- The outermost piece at the end of a guide block: it pushes hot chips off the rail before they reach a rubber seal.
- y from the rail's centreline, z from the block's underside.
- Rail: sides at y ±22.5, top at z 30 with 1 mm chamfers, and in each flank a groove, centred at z 15 and 26.6 mm wide at its mouth, with 45° sides down to a waist at y ±14. Steel must never touch it.
- The seal behind is 83.6 mm wide, z 0.2 to 50.8, and must be covered.
- Two M4 screws at y ±32, z 31, with 7.6 mm heads, clamp the piece on steel sleeves of 6 mm outside diameter.
- A G1/8 plug or nipple at y 0, z 42 passes through and clamps it on a neck of 13 mm; the plug's head is 12 mm.
- Coolant, hot chips, up to 100 m/min.
- Comes off at each seal change.
- 40,000 a year.

Hot chips would melt plastic and cut rubber, so this is a steel plate: DC01, pierced and blanked from strip, then blackened.

It follows the rail's outline at 0.5 mm. That stops chips, and leaves room for the block's tolerances without steel touching the raceways. Finer grit is left to the seal.

At 1.5 mm thick it stays flat between only three clamping points, with a leg hanging free on each side of the rail. It has the seal's outline, apart from its rounded corners, and covers all the rubber but the lip's edge.

The screw holes are 4.5 mm, small enough for the plate to rest on the 6 mm sleeves. The port hole is 10.2 mm: it clears the 9.73 mm thread and still leaves a rim under the plug's 12 mm head. Corners are rounded 0.8 mm, for the tool and for the fitter's fingers.

The model, in CadQuery:

```python
"""Scraper: x runs across the rail (the brief's y), y up from the block's underside (the brief's z), z outward from the seal."""

from math import sqrt
import cadquery as cq

ROOT2 = sqrt(2)
RAIL_W, RAIL_H, RAIL_FOOT = 45, 38, -8
RAIL_WAIST, RAIL_CHAMFER = 28, 1
RAIL_GAP = 0.5
ROLLER_D = 5
CROSS_Y, CROSS_Z = 26.5, 15  # where the block's two roller circuits on each side of the rail cross
TURN_R = 9.75
RACE = TURN_R - ROLLER_D / 2  # from the crossing to the body's raceway
CAP_W = 84
CAP_H = 51
CAP_CHAMFER = 1.8
PORT_Z = 42
END_SCREW_Y = 32
END_SCREW_Z = 31
M4_CLEAR = 4.5
SCRAPER_T = 1.5
SEAL_INSET = 0.2
CORNER_R = 0.8
PLUG_CLEAR = 10.2
END_SCREWS = [(side * END_SCREW_Y, END_SCREW_Z) for side in (1, -1)]


def mirrored(half):
    return half + [(-x, y) for x, y in reversed(half)]


def slope(y, distance):
    """Height over the crossing, at y, of a plane that lies parallel to the upper raceway."""
    return y - CROSS_Y + distance * ROOT2


def rail_section(gap):
    race = RACE + ROLLER_D - gap
    side, waist, top = RAIL_W / 2 + gap, RAIL_WAIST / 2 + gap, RAIL_FOOT + RAIL_H + gap
    corner = RAIL_CHAMFER + gap * (2 - ROOT2)
    return mirrored([(side, RAIL_FOOT), (side, CROSS_Z - slope(side, race)), (waist, CROSS_Z - slope(waist, race)),
                     (waist, CROSS_Z + slope(waist, race)), (side, CROSS_Z + slope(side, race)),
                     (side, top - corner), (side - corner, top)])


rail = cq.Workplane("XY").polyline(rail_section(RAIL_GAP)).close().extrude(SCRAPER_T)

result = (
    cq.Workplane("XY", origin=(0, CAP_H / 2, 0))
    .rect(CAP_W - 2 * SEAL_INSET, CAP_H - 2 * SEAL_INSET)
    .extrude(SCRAPER_T)
    .edges("|Z and >Y")
    .chamfer(CAP_CHAMFER)
    .cut(rail)
    .edges("|Z")
    .fillet(CORNER_R)
    .faces(">Z")
    .workplane(origin=(0, 0, 0))
    .pushPoints(END_SCREWS)
    .hole(M4_CLEAR)
    .pushPoints([(0, PORT_Z)])
    .hole(PLUG_CLEAR)
)
```
